Design the middle body of a 58 mm square servo motor. It joins stator, end shields and connector. Distances run rearward from its front end, angles anticlockwise from horizontal, seen from the rear.

- Stator: 49.95 mm outside, 44 mm long, with a 2.6 mm notch along its underside. It enters from the rear, stops at 21 mm and passes on 4.06 N m and its heat.
- Front shield: 48.97 mm spigot with an O-ring, M4 screws on a 57 mm circle at 59° and every 90°, reaching 9.4 mm in.
- Rear shield at 123 mm: 49.97 mm spigot with an O-ring, M3 screws on a 55 mm circle at 62° and every 90°, reaching 7.2 mm in.
- A 2.5 mm dowel at each end, radius 27.5 mm, 197°.
- Connector on top at 106.5 mm: 13.8 mm pilot, four M2 screws on a 19.2 mm square, reaching 3.4 mm in.
- M5 cap screws on a 63 mm circle, on the diagonals, are driven from behind past this body.
- Splash-proof; 10,000 a year.

The same section is wanted over the whole 123 mm, so it is extruded in 6063-T6, cut, bored and powder coated. Aluminium also carries the stator's heat to the ends.

The M5 screws decide the section: a square with a groove of 5 mm radius along each corner. Between groove and stator bore 1.5 mm of wall is left, while the flats keep 4 mm. The end screws go into the thicker metal beside the grooves.

The rear bore is 50.01 mm, which gives the stator 0.06 mm of play for adhesive. A press fit would stretch the thin necks. The front bore is 49.01 mm, and the step between them, at 21 mm, is the stator's stop. Both bores can be cut from the rear in one chucking, so they share an axis.

A 2.5 mm pin hole through the bottom, at 60 mm, lets a key pin clock the stator. Bore mouths have a slow taper that eases O-rings in. The M2 holes stay blind, so they cannot leak.

CAD program (build123d, mm):

```python
"""Housing. z runs rearward from its front end, y up.

STACK_Z, STACK_END, KEY_PIN_Z, HOUSING_END and CONNECTOR_Z count from the motor's mounting face, which lies FLANGE_T further forward.
"""

import math
from build123d import *

SQUARE = 58
FLANGE_T = 7
MOUNT_CIRCLE = 63  # IEC 72 flange: four holes for M5 on the diagonals
MOUNT_ANGLE = 45
GROOVE_R = 5  # corner grooves: the 10 mm that DIN 974 gives an M5 cap screw; coated, they take washers to 9.2
GROOVE_FLANK = 4.4  # their flanks close in to this, which keeps metal round the front shield's M4 screws
RIDGE_R = 2
SEAM = 0.5  # chamfer round the rear end
SCREW_CIRCLE = 57
SCREW_ANGLE = MOUNT_ANGLE + 14
H7 = 0.01  # front and rear bore, over nominal
BREAK = 0.3
PITCH = {2: 0.4, 2.5: 0.45, 3: 0.5, 4: 0.7}
DRILL_POINT = 140
KEY_PIN_ANGLE = 270  # one tooth stands over the key pin
SHEET = 0.5
SHEETS = 88
STACK_L = SHEETS * SHEET
STACK_Z = 28
STACK_END = STACK_Z + STACK_L
STATOR_SEAT = 50
KEY_PIN = (2.5, 5)  # flush in the bottom of the housing; it clocks the stator and backs up the bond
KEY_PIN_Z = STACK_END - 5
HOUSING_END = 130
HOUSING_L = HOUSING_END - FLANGE_T
FRONT_BORE = 49  # before the stator's shoulder
FRONT_THREAD = (11, 13.5)  # tapped and drilled depth of the M4 holes
REAR_CIRCLE = 55
SHIELD_SCREW_ANGLE = 62
REAR_THREAD = (8.5, 10.5)  # tapped and drilled depth of the M3 holes
DOWEL = (2.5, 10)  # one for each shield
DOWEL_ANGLE = 197
DOWEL_PROUD = (4, 5.5)  # how far they stand out, front and rear; the rear one lines its shield up before the electrical plug inside the motor mates
DOWEL_HOLES = (2.48, 2.6)  # tight in the housing, free in the shield
CONNECTOR_Z = 113.5
FOOT_SCREWS = 19.2
FOOT_THREAD = (4, 4.7)  # tapped and drilled depth of the M2 holes
CABLE_HOLE = 14
BOTTOM = (Align.CENTER, Align.CENTER, Align.MIN)
TOP = (Align.CENTER, Align.CENTER, Align.MAX)


def tan(degrees):
    return math.tan(math.radians(degrees))


def polar(radius, angle):
    return radius * math.cos(math.radians(angle)), radius * math.sin(math.radians(angle))


def ring_of(diameter, first, count=4):
    return [polar(diameter / 2, first + 360 / count * k) for k in range(count)]


def turned(points):
    """A half section (radius, z), to be revolved."""
    with BuildSketch(Plane.XZ) as section:
        Polygon(*points, align=None)
    return section.sketch


def tapped(d, thread, drilled):
    """Half section of a blind tapped hole that runs from z = 0 toward -z."""
    core = (d - PITCH[d]) / 2
    return turned([(0, 0), (d / 2, 0), (d / 2, -thread), (core, -thread), (core, -drilled), (0, -drilled - core / tan(DRILL_POINT / 2))])


def tapped_hole(d, thread, drilled):
    with BuildPart() as hole:
        revolve(tapped(d, thread, drilled), Axis.Z)
    return hole.part


def cross(z=0, grow=0):
    """The body's section: a square with a groove at each corner."""
    corner = polar(MOUNT_CIRCLE / 2, MOUNT_ANGLE)[0]
    with BuildSketch(Plane.XY.offset(z)) as section:
        Rectangle(SQUARE + 2 * grow, SQUARE + 2 * grow)
        with GridLocations(2 * (corner - GROOVE_FLANK) + SQUARE, 2 * (corner - GROOVE_FLANK) + SQUARE, 2, 2):
            RectangleRounded(SQUARE - 2 * grow, SQUARE - 2 * grow, GROOVE_FLANK - grow, mode=Mode.SUBTRACT)
        with GridLocations(2 * corner, 2 * corner, 2, 2):
            Circle(GROOVE_R - grow, mode=Mode.SUBTRACT)
        fillet([v for v in section.sketch_local.vertices() if max(abs(v.X), abs(v.Y)) > corner + 0.1], RIDGE_R + grow)
    return section.sketch


DOWEL_AT = polar(REAR_CIRCLE / 2, DOWEL_ANGLE)
DOWEL_DEPTHS = [DOWEL[1] - proud for proud in DOWEL_PROUD]


def housing_bore():
    """Outline of the bore, from the front: the stator slides in from the rear, up to the shoulder."""
    front, rear, shoulder = (FRONT_BORE + H7) / 2, (STATOR_SEAT + H7) / 2, STACK_Z - FLANGE_T
    lead = BREAK / tan(20)  # eases the O-rings in
    return [(front + BREAK, 0), (front, lead), (front, shoulder), (rear, shoulder), (rear, HOUSING_L - lead), (rear + BREAK, HOUSING_L)]


FOOT_HOLES = [(x * FOOT_SCREWS / 2, y * FOOT_SCREWS / 2) for x in (-1, 1) for y in (-1, 1)]


def on_top(z, y=SQUARE / 2):
    """The top face of the body, or a level below it, z along the shaft: x across, y toward the front end."""
    return Plane((0, y, z), x_dir=(1, 0, 0), z_dir=(0, 1, 0))


def radial(radius, angle, z):
    """A place whose z points away from the shaft."""
    return Rot(Z=angle) * Pos(radius, 0, z) * Rot(Y=90)


with BuildPart() as housing:
    extrude(cross(), HOUSING_L)
    chamfer(housing.edges().group_by(Axis.Z)[-1], SEAM)
    revolve(turned([(0, 0), *housing_bore(), (0, HOUSING_L)]), Axis.Z, mode=Mode.SUBTRACT)
    with Locations(*ring_of(SCREW_CIRCLE, SCREW_ANGLE)):
        add(tapped_hole(4, *FRONT_THREAD), rotation=(180, 0, 0), mode=Mode.SUBTRACT)
    with Locations(DOWEL_AT):
        Cylinder(DOWEL_HOLES[0] / 2, DOWEL_DEPTHS[0] + 1, align=BOTTOM, mode=Mode.SUBTRACT)
    with Locations(radial(SQUARE / 2, KEY_PIN_ANGLE, KEY_PIN_Z - FLANGE_T)):
        Cylinder(DOWEL_HOLES[0] / 2, KEY_PIN[1], align=TOP, mode=Mode.SUBTRACT)
    with Locations((0, 0, HOUSING_L)):
        with Locations(*ring_of(REAR_CIRCLE, SHIELD_SCREW_ANGLE)):
            add(tapped_hole(3, *REAR_THREAD), mode=Mode.SUBTRACT)
        with Locations(DOWEL_AT):
            Cylinder(DOWEL_HOLES[0] / 2, DOWEL_DEPTHS[1] + 1, align=TOP, mode=Mode.SUBTRACT)
    with Locations(on_top(CONNECTOR_Z - FLANGE_T)):
        Cylinder(CABLE_HOLE / 2, 10, align=TOP, mode=Mode.SUBTRACT)
        Cone(CABLE_HOLE / 2, CABLE_HOLE / 2 + BREAK, BREAK, align=TOP, mode=Mode.SUBTRACT)
        with Locations(*FOOT_HOLES):
            add(tapped_hole(2, *FOOT_THREAD), mode=Mode.SUBTRACT)

result = housing.part
```
